Design the removable carrier for the wet cloth under a robot vacuum. Datum: robot's centre on the floor, x rearward, y right, z up.

The belly is flat at z 10. You have the area behind x 35 out to radius 133. Two round sockets in the belly, at (80, -84) and (80, 84), are 14.5 and 11.5 mm wide at their ends, z 13.8, where 8 × 2 mm magnets lie flush; you get two matching magnets. Water drips from the belly at (54, 0), at most 3 ml/min, and overflow comes down at (54, -76). It should wet the cloth across most of its width. The cloth is held by hook tape 0.8 mm thick, and cloth and tape need 3.5 mm below the plate. The robot drives forward over 6.4 mm door strips, and the cloth must not be peeled off. Users take the plate off after each run. Quantity: 100,000 a year.

The plate is a shallow ABS tray with 2.2 mm walls, its underside at z 3.5. In front it rises at 25 degrees to the belly. Tape and cloth follow it, so the cloth's leading corner is 6.8 mm above the floor and a 6.4 mm strip meets the slope, not the edge.

Behind the ramp a channel 162 mm long runs under both water outlets. Four holes, at y ±45 and ±75, end in short spouts that pass through the tape and touch the cloth, which draws the channel empty. Any one hole can take more than 3 ml/min, so two more at y ±15 would take nearly all the pumped water, and feed the cloth over only 30 of its 230 mm. Without them the water runs on to y ±45, and the two holes at y ±75 get next to none of it. The cloth has to spread it 45 mm to the middle; as far outward, that wets 180 of its 230 mm. Its ends lie 70 mm from those holes and may stay dry. A trial with the cloth must show that both these holes get water, and that it spreads so far.

Two posts carry the magnets up to z 13.8, face to face with the robot's. They are 14 and 11 mm wide, so the plate can't go on turned round. The posts take the cloth's drag, and the magnets only hold the plate up. Two notches in the rear rim give fingers a hold. They end 1 mm above the tray's floor, so the tray runs dry through them only when it is taken off and tipped.

The 14 mm post would stand 0.4 mm from the inner face of a plain rim, and the mould's steel would be too thin there. So the rim is hollowed by 0.6 mm beside that post, which leaves 1.0 mm of steel and a wall of 1.6 mm. The ribs end at x 110, where those at y ±50 are 2.4 mm from the rim; 2 mm longer, they would leave only 0.6 mm.

CAD program (OpenSCAD, mm):

```openscad
// Mop plate.

$fn = 96;
eps = 0.01;

DRAFT = 1;
RIB_DRAFT = 0.6;
BODY_R = 149.5;
BELLY_Z = 10;
MAGNET_D = 8;
MAGNET_H = 2;
MAGNET_SEAT = MAGNET_D + 0.1;
NOZZLE_X = 54;
// plate and cloth rise at the front, over a door strip of 6.4
MOP_X = 36;
MOP_R = 126;
MOP_Z = 3.5;
MOP_RAMP = 25;
TAPE_T = 0.8;
WALL = 2.2;
// unlike posts: the plate goes on one way only
MOP_POSTS = [[80, -84], [80, 84]];
MOP_POST_DS = [14, 11];
MOP_POST_Z = 13.8;
// holes nearer the middle would take all the pumped water
DRIP_HOLES = [for (y = [-75, -45, 45, 75]) [NOZZLE_X, y]];
DRIP_D = 2.5;
MOP_MAGNETS_Z = [MOP_POST_Z, MOP_POST_Z - MAGNET_H];  // in the chassis, in the post

top = MOP_Z + WALL;

// A disc, d across at height z0, carried up or down to z1.
// It leans in by the draft on its way, or out if that is negative.
module disc(d, z0, z1, draft = DRAFT) {
    r = d / 2;
    tip = r - abs(z1 - z0) * tan(draft);
    translate([0, 0, min(z0, z1)])
        cylinder(h = abs(z1 - z0), r1 = z0 < z1 ? r : tip, r2 = z0 < z1 ? tip : r);
}

// A rectangle between those limits at z0, carried to z1 in the same way.
module panel(x0, x1, y0, y1, z0, z1, draft = DRAFT) {
    lean = 2 * abs(z1 - z0) * tan(draft);
    size = [x1 - x0, y1 - y0];
    tip = size - [lean, lean];
    low = z0 < z1 ? size : tip;
    high = z0 < z1 ? tip : size;
    translate([(x0 + x1) / 2, (y0 + y1) / 2, min(z0, z1)])
        linear_extrude(height = abs(z1 - z0), scale = [high[0] / low[0], high[1] / low[1]])
            square(low, center = true);
}

// A centred rectangle with corners of radius r, carried from z0 to z1.
module centred(length, width, r, z0, z1, draft = DRAFT) {
    hull()
        for (x = [-1, 1], y = [-1, 1])
            translate([x * (length / 2 - r), y * (width / 2 - r), 0])
                disc(2 * r, z0, z1, draft);
}

// A round post from z0 to its tip at z1, where it is d across.
module post(d, z0, z1, draft = RIB_DRAFT) {
    disc(d, z1, z0, -draft);
}

// A round cutter that opens the face at z0.
module bore(d, z0, z1, draft = 0) {
    disc(d, z0 - sign(z1 - z0) * eps, z1, draft);
}

// All that lies above the plate's ramp, moved in by wall, and behind its front edge.
module mop_section(wall = 0) {
    intersection() {
        translate([MOP_X, BELLY_Z])
            rotate(-MOP_RAMP)
                translate([-10, wall])
                    square([200, 100]);
        translate([MOP_X + 2, BELLY_Z])
            rotate(3)
                translate([0, -20])
                    square([200, 40]);
    }
}

// The plate's outer body; with a wall, the room inside it.
module mop_skin(wall = 0, over = 0) {
    intersection() {
        disc(2 * (MOP_R - wall), BELLY_Z + over, MOP_Z + wall, 3, $fn = 360);
        rotate([90, 0, 0])
            linear_extrude(height = 2 * BODY_R, center = true)
                mop_section(wall);
    }
}

difference() {
    union() {
        difference() {
            mop_skin();
            mop_skin(WALL, eps);
            // hollows the rim beside the wide post, for 1 mm of mould steel
            for (i = [0, 1])
                translate(MOP_POSTS[i])
                    bore(MOP_POST_DS[i] + 2.5, BELLY_Z, top, DRAFT);
        }

        // channel that spreads the water
        translate([NOZZLE_X, 0, 0])
            centred(8, 165, 3.5, top - 0.5, BELLY_Z);

        // its spouts touch the cloth, which draws it empty
        for (place = DRIP_HOLES)
            translate(place)
                post(DRIP_D + 2, MOP_Z + eps, MOP_Z - TAPE_T);

        // ribs
        for (y = [-50, 0, 50])
            translate([0, y, 0])
                panel(NOZZLE_X + 3, 110, -0.75, 0.75, top - eps, BELLY_Z);

        for (i = [0, 1])
            translate(MOP_POSTS[i])
                post(MOP_POST_DS[i], top - eps, MOP_POST_Z, DRAFT);
    }

    // inside of the channel
    translate([NOZZLE_X, 0, 0])
        centred(5, 162, 2, BELLY_Z + eps, top);

    for (place = DRIP_HOLES)
        translate(place)
            bore(DRIP_D, MOP_Z - TAPE_T, top + eps, -DRAFT);

    // magnet seats, and the hollows below them
    for (i = [0, 1])
        translate(MOP_POSTS[i]) {
            bore(MAGNET_SEAT, MOP_POST_Z, MOP_MAGNETS_Z[1]);
            bore(MOP_POST_DS[i] - 3.4, MOP_Z, MOP_MAGNETS_Z[1] - 1.5, DRAFT);
        }

    // finger notches; the tray runs dry through them when it is tipped
    for (y = [-25, 25])
        translate([0, y, 0])
            panel(MOP_R - 14, MOP_R, -12, 12, BELLY_Z + eps, top + 1, 5);
}
```
